Each wheel of a camera dolly turns on two 6202 bearings on a 15 mm axle between two aluminium cheeks. This ring fills the 6 mm between the outer bearing's face and the cheek, so that an M8 screw in the axle's end can clamp cheek, ring and the bearings' inner rings into one stack. The inner ring is 15 mm in the bore and about 21 mm outside; the seal beyond it turns with the wheel and must not be touched. The clamp force is about 10 kN. There are eight wheels to a dolly, so 800 rings a year, used indoors and wiped down between hires.

Length is what counts: 6 mm with square ends, so that the screw clamps the inner rings and leaves the wheel free to turn.

The outside is 19 mm, which bears on the inner ring and stays 1 mm inside its edge, away from the seal. The bore is 15.2 mm and slips over the axle without locating on it.

One end has 0.3 mm chamfers inside and out, and is the smallest section at 70 mm². There 10 kN gives 143 MPa, which stainless 303 carries without yielding. The steel also needs no plating to survive wiping down, and it cuts cleanly.

At 800 a year the ring is a plain bar-turning job: face, drill, bore and part off, then turn it round to finish the second end.

CAD program (OpenSCAD, mm):

```openscad
// Axle spacer.

$fn = 96;

WHEEL_BEARING = [15, 35, 11];
CHEEK_GAP = 34;
AXLE_COLLAR_D = 19;

bore = WHEEL_BEARING[0] + 0.2;
length = CHEEK_GAP / 2 - WHEEL_BEARING[2];
edge = 0.3;

rotate_extrude()
    polygon([
        [bore / 2, 0],
        [AXLE_COLLAR_D / 2, 0],
        [AXLE_COLLAR_D / 2, length - edge],
        [AXLE_COLLAR_D / 2 - edge, length],
        [bore / 2 + edge, length],
        [bore / 2, length - edge]
    ]);
```
